- The bottom plate of a press frame that meters sealant. A cylinder above pushes two plungers down into a manifold lying on this plate.
- Datum: the middle of the frame, on the plate's top.
- Four M20 threaded rods at x = ±160, y = ±95 tie the plate to the head above. Round each rod a steel tube, 35 mm outside and 835 mm long, stands on the plate and holds the head off it; the rods are tightened against these tubes.
- Manifold: 70 mm high, from x = -115 to 205, 140 mm wide. M10 x 80 screws come down through it at x = -86 and 176, y = ±56.
- Underneath: four 50 mm square legs at x = ±140, y = ±45, carry it.
- Load: 78.5 kN down through the manifold at every stroke, returned by the rods, which are tightened to about 30 kN each.
- 200 a year, indoors.

Every stroke tries to bend this plate between the rods. With the load spread over the manifold's width, the moment along the middle is 39.3 kN x (95 - 35) mm = 2.36 kN m. On 380 x 25 mm that makes 2.36e6 / (380 x 25² / 6) = 60 MPa, moderate for S235, which also welds well to the legs.

The 25 mm thickness serves the threads too. Each rod is tightened to 30 kN, more than the 19.6 kN that it has to return, and gets 25 mm of M20 thread, so no nuts are needed underneath, where the legs are. The M10 holes are tapped 15 mm deep and stay blind; the screws enter by 10 mm.

At 380 x 260 mm, the end reaches 14 mm past the last M10 screw. The manifold overhangs by 15 mm, which is harmless because neither plunger stands there. The plate is laser-cut with 15 mm corners, then drilled in a jig and painted.

The model, in build123d:

```python
"""Metering base. The origin is in the middle of its underside; the brief's datum, on its top, is at z = 25."""

from collections import namedtuple
from build123d import *

X, Y, Z = Vector(1, 0, 0), Vector(0, 1, 0), Vector(0, 0, 1)
METER_PLATE = (380, 260, 25)
METER_RODS = (320, 190)
SENSOR_XS = (-86, 176)
MANIFOLD_SCREWS = [(x, y) for x in SENSOR_XS for y in (-56, 56)]
THREAD_PITCH = {4: 0.7, 5: 0.8, 6: 1, 8: 1.25, 10: 1.5, 12: 1.75, 16: 2, 20: 2.5, 24: 1.5}
PORT_PITCH = 1.5


def grid(a, b):
    return [(i * a / 2, j * b / 2) for i in (-1, 1) for j in (-1, 1)]


def on_z(z, points, at=(0, 0)):
    return [(at[0] + a, at[1] + b, z) for a, b in points]


def facing(point, way=Z, x=None):
    """A place whose z points along way."""
    return Location(Plane(Vector(point), x_dir=x or (Y if abs(way.X) > 0.9 else X), z_dir=way))


def pegs(d, points, way, length, mode=Mode.ADD):
    with Locations(*[facing(p, way) for p in points]):
        Cylinder(d / 2, length, align=(Align.CENTER, Align.CENTER, Align.MIN), mode=mode)


Hole = namedtuple("Hole", "kind d at way depth")
HOLES = []  # the hole table of the piece that is being built, for its drilling jig


def holes(d, points, way, depth, kind="plain", bore=None):
    """A hole at a thread's own diameter is that thread."""
    pegs(bore or d, points, way, depth, Mode.SUBTRACT)
    HOLES.extend(Hole(kind, d, Vector(p), way, depth) for p in points)


def cones(d, points, way, depth):
    with Locations(*[facing(p, way) for p in points]):
        Cone(d / 2, 0, depth, align=(Align.CENTER, Align.CENTER, Align.MIN), mode=Mode.SUBTRACT)


def taps(d, points, way, depth, port=False):
    """Blind threads, drilled two pitches deeper; a port for sealant has the fine thread of ISO 9974."""
    pitch = PORT_PITCH if port else THREAD_PITCH[d]
    core, deep = d - pitch, depth + 2 * pitch
    holes(d, points, way, depth, "port" if port else "tap")
    pegs(core, points, way, deep, Mode.SUBTRACT)
    cones(core, [Vector(p) + way * deep for p in points], way, 0.3 * core)


def prism(outline, plane, length, radius=0, mode=Mode.ADD):
    with BuildSketch(plane) as profile:
        Polygon(*outline, align=None)
        if radius:
            fillet(profile.vertices(), radius)
    extrude(profile.sketch, amount=length, dir=plane.z_dir, mode=mode)


def plate(spans, plane, thickness, radius=4, mode=Mode.ADD):
    """A rectangle with round corners, drawn on plane."""
    (a0, a1), (b0, b1) = [s if isinstance(s, tuple) else (-s / 2, s / 2) for s in spans]
    prism([(a0, b0), (a1, b0), (a1, b1), (a0, b1)], plane, thickness, radius, mode)


def level(z=0):
    return Plane.XY.offset(z)


with BuildPart() as part:
    plate(METER_PLATE[:2], level(), METER_PLATE[2], 15)
    holes(20, on_z(0, grid(*METER_RODS)), Z, METER_PLATE[2])
    taps(10, on_z(METER_PLATE[2], MANIFOLD_SCREWS), -Z, 15)

result = part.part
```
